Two toothed pulleys in a robot's wrist have grooves that run right through both ends, so nothing stops the belt from walking off. Design the loose guide that goes behind each one; one design should serve both. The pulleys measure 30.7 and 33.9 mm over their teeth, and the belt's back stands 1.7 mm above that.

Take the shaft's shoulder as datum. It is 11 mm across. In front of it the shaft is 8 mm, with a 2 mm wide key standing up to 4.8 mm from the axis. The key is already in place when the guide goes on. The pulley follows and is clamped against the guide by a screw in the shaft's end. There is room for 2 mm between shoulder and pulley. The load is only the belt's edge rubbing. We use 400 a year.

Because the guide is clamped between shoulder and pulley, a flat washer-like disc is enough. At 38 mm it stands 2 mm above the larger pulley and so covers the belt's full 1.7 mm; on the smaller one it stands higher still, and one size serves both.

The 8.3 mm hole fits over the shaft and leaves a ring of the 11 mm shoulder to bear on. A notch 2.4 mm wide, reaching 5.2 mm from the axis, lets the disc slide past the fitted key.

I choose 1.5 mm DC01 sheet, which stays inside the 2 mm of room. Laser cutting gives outline, hole and notch in one pass. Tumbling matters here, since a sharp rim would cut the belt's edge, and zinc plating keeps rust off.

The model, in build123d:

```python
"""Inner belt guide."""

import math
from typing import NamedTuple
from build123d import *

CUT = Mode.SUBTRACT


def polar(r, angle):
    return (r * math.cos(math.radians(angle)), r * math.sin(math.radians(angle)))


def ring(count, pcd, start=0):
    return [polar(pcd / 2, start + k * 360 / count) for k in range(count)]


class Motor(NamedTuple):
    """A flange-mounted AC servo motor with brake and absolute encoder; heights run from its flange face."""
    side: float
    flange: float
    pilot_d: float
    pilot_l: float
    screws: int
    pcd: float
    screw: int
    shaft_d: float
    shoulder: float
    shaft_l: float
    stator: float
    brake: float
    length: float
    encoder_d: float
    plug: float
    key: tuple

    @property
    def spots(self):
        return ring(self.screws, self.pcd, 45)


KEY = {8: (2, 5), 19: (6, 12.3)}  # DIN 6885 keyway by shaft: width, floor from the axis
SERVO_KEY = (3, 5.4)  # of the standard 8 x 25 shaft of a 40 flange motor
MOTOR_150 = Motor(40, 5, 30, 2.5, 2, 46, 4, 8, 2.5, 25, 66, 92, 112, 36, 8, SERVO_KEY)
MOTOR_100 = MOTOR_150._replace(stator=56, brake=84, length=103)
GUIDE_D = 38
GUIDE_T = 1.5


def inner_guide_blank():
    with BuildSketch() as blank:
        Circle(GUIDE_D / 2)
        Circle(MOTOR_100.shaft_d / 2 + 0.15, mode=CUT)
        Rectangle(KEY[8][1] + 0.2, KEY[8][0] + 0.4, align=(Align.MIN, Align.CENTER), mode=CUT)
    return blank.sketch


with BuildPart() as guide:
    extrude(inner_guide_blank(), GUIDE_T)

result = guide.part
```
